A robot arm's joint turns on two ball bearings in a common hub. This part keeps their inner rings apart on the shaft.

- Shaft: 12 mm, stationary with the inner rings.
- Bearings: 12 × 28 × 8 mm, sealed. The inner rings are about 17 mm across at the face.
- The outer faces of the bearings lie 90 mm apart, flush with the hub's ends.
- The hub's bore between the bearings is 24 mm, and it turns. Its shoulders are 73.8 mm apart, and the outer rings must not be pressed against them.
- Bolts at the shaft's ends clamp rings and spacer with up to 8 kN.
- Outdoor use; four a year.

Only the length has to be exact. 90 mm less two 8 mm bearings leaves 74 mm. That is 0.2 mm more than the distance between the hub's shoulders, so each outer ring can stand 0.1 mm clear and the bolts never load the balls.

The outside is 16 mm. It stays within the 17 mm inner ring, so it cannot touch the seals, and it leaves 4 mm all round to the turning hub. The bore is 12.2 mm, to slide over the shaft without having to fit it.

That leaves a 1.9 mm wall with an area of 84 mm². Under 8 kN it sees 95 MPa, which stainless 303 carries, and it does not rust inside the closed hub. I start from thick tube, drill it through and face both ends on the lathe, because faces out of square would tilt the rings.

The model, in build123d:

```python
"""Pivot sleeve."""

from build123d import *

BEARINGS = {"608": (8, 22, 7), "626": (6, 19, 6), "3001": (12, 28, 12), "6001": (12, 28, 8), "6005": (25, 47, 12), "6902": (15, 28, 7)}
PIVOT_HUB = [(34.04, 3), (38, 87), (34.04, 90)]
BASE_BEARING_Z = (4, 42)
INNER_GAP = 84
OUTER_GAP = 94
ACTUATOR_EYE = 20
ROLL_BORE_DEPTH = 36
UP = (Align.CENTER, Align.CENTER, Align.MIN)
DOWN = (Align.CENTER, Align.CENTER, Align.MAX)


def boss(places, d, height):
    with Locations(*places):
        Cylinder(d / 2, height, align=UP)


def holes(places, d, depth):
    """Holes whose places lie on the face, with z out of it."""
    with Locations(*places):
        Cylinder(d / 2, depth, align=DOWN, mode=Mode.SUBTRACT)


SLEEVES = {  # outside, bore, length
    "Long sleeve": (14, 10.2, (OUTER_GAP - ACTUATOR_EYE) / 2 - 0.2),
    "Short sleeve": (14, 10.2, (INNER_GAP - ACTUATOR_EYE) / 2 - 0.2),
    "Roll sleeve": (19, 15.2, ROLL_BORE_DEPTH - 14),
    "Base sleeve": (30, 26, BASE_BEARING_Z[1] - BASE_BEARING_Z[0] - BEARINGS["6005"][2]),
    "Pivot sleeve": (16, 12.2, PIVOT_HUB[-1][1] - 2 * BEARINGS["6001"][2]),
}


def sleeve(outside, bore, length):
    with BuildPart() as tube:
        boss([(0, 0, 0)], outside, length)
        holes([(0, 0, length)], bore, length)
    return tube.part


result = sleeve(*SLEEVES['Pivot sleeve'])
```
